- Shrouds the gap between a drone's hub and a battery box, and keeps the battery socket in place.
- Datum: box's back face, at the socket's centre; z points into the box. The hub's wall is at z = −60.
- Four round metal spacers, 10 mm, at (±131, ±45), run from hub to box and carry the box's whole load.
- Socket: 70 × 36 mm body reaching back to z = −40, with an 86 × 52 × 3 mm flange just behind the box's back. It must float 1.5 mm every way across z and never be clamped.
- The box's back has two openings, 60 wide and 100 high, centred at x = ±82. They need covering against spray.
- Room on the hub: a face 306 mm wide, ending 67 mm below the datum.
- Rain and dust.
- 180 a year.

Since the spacers carry the box, this is a thin shroud with one precise job, the socket. I mould it in PA6-GF30 with 2 mm walls. At 180 a year the mould must stay simple, so every feature opens along z and no slides are needed.

It is a shallow tray, open toward the hub, where it measures 290 by 130 mm. The sides taper by 1.2° toward the box. Its closed face lies on the box's back and covers both openings.

A recess in that face, 89 by 55 mm and 3.4 mm deep, takes the flange with 1.5 mm all round and 0.4 mm of end play, so tightening the box never grips the socket. A 73 by 39 mm opening lets the body float by the same amount.

Four tubes of 10.4 mm bore slip over the spacers and locate the shroud, so it needs no screws.

The part in CadQuery (millimetres):

```python
"""Box neck."""

import cadquery as cq

DRAFT = 0.6  # moulded pieces
HUB_FLAT = 325
BOX_R = 385
SOCKET_FLOAT = 1.5
SOCKET_PLAY = 0.4  # between its flange and the box's back, so that the screws never clamp it
SOCKET_SIZE = (70, 36)
SOCKET_FLANGE = 16
SOCKET_FLANGE_T = 3
NECK_SIZE, NECK_WALL, NECK_DRAFT, NECK_BOLT, NECK_POST_D = (290, 130), 2, 1.2, (131, 45), 10
OVERCUT = 1  # drafted pieces run past their end and are trimmed flat


def corners(x, y):
    return [(x, y), (-x, y), (-x, -y), (x, -y)]


SOCKET_ROOM, SOCKET_RECESS = [side + 2 * SOCKET_FLOAT for side in SOCKET_SIZE], SOCKET_FLANGE_T + SOCKET_PLAY
NECK_LENGTH, NECK_BORE = BOX_R - HUB_FLAT, NECK_POST_D + 0.4


def rounded_block(width, height, radius, bottom, length, taper=0):
    """A block with rounded corners, upwards from the height bottom."""
    profile = cq.Sketch().rect(width, height).vertices().fillet(radius)
    return cq.Workplane("XY", origin=(0, 0, bottom)).placeSketch(profile).extrude(length, taper=taper)


def trim_above(body, top):
    """The body, cut flat at the height top."""
    waste = cq.Workplane("XY", origin=(0, 0, top)).box(
        NECK_SIZE[0] + 20, NECK_SIZE[1] + 20, 5 * OVERCUT, centered=(True, True, False)
    )
    return body.cut(waste)


def post_cones(diameter):
    """The drafted cones round the four posts, past the top of the neck."""
    return (
        cq.Workplane("XY", origin=(0, 0, -NECK_LENGTH))
        .pushPoints(corners(*NECK_BOLT))
        .circle(diameter / 2)
        .extrude(NECK_LENGTH + OVERCUT, taper=-DRAFT)
    )


def neck_room():
    """The hollow of a neck, round the tubes for its four posts and under the dish for the socket's flange."""
    room = rounded_block(
        NECK_SIZE[0] - 2 * NECK_WALL,
        NECK_SIZE[1] - 2 * NECK_WALL,
        13 - NECK_WALL,
        -NECK_LENGTH,
        NECK_LENGTH - NECK_WALL + OVERCUT,
        NECK_DRAFT,
    )
    dish = rounded_block(
        *[side + SOCKET_FLANGE + 2 * NECK_WALL for side in SOCKET_ROOM],
        6 + NECK_WALL,
        -SOCKET_RECESS - NECK_WALL,
        NECK_WALL + SOCKET_RECESS + OVERCUT,
        -DRAFT,
    )
    return trim_above(room, -NECK_WALL).cut(post_cones(NECK_BORE + 2 * NECK_WALL)).cut(dish)


neck = trim_above(
    rounded_block(*NECK_SIZE, 13, -NECK_LENGTH, NECK_LENGTH + OVERCUT, NECK_DRAFT), 0
)
flange_recess = rounded_block(
    *[side + SOCKET_FLANGE for side in SOCKET_ROOM], 6, -SOCKET_RECESS, SOCKET_RECESS + OVERCUT, -DRAFT
)

result = (
    neck.cut(neck_room())
    .cut(flange_recess)
    .cut(rounded_block(*SOCKET_ROOM, 6, -NECK_LENGTH, NECK_LENGTH))
    .cut(post_cones(NECK_BORE))
)
```
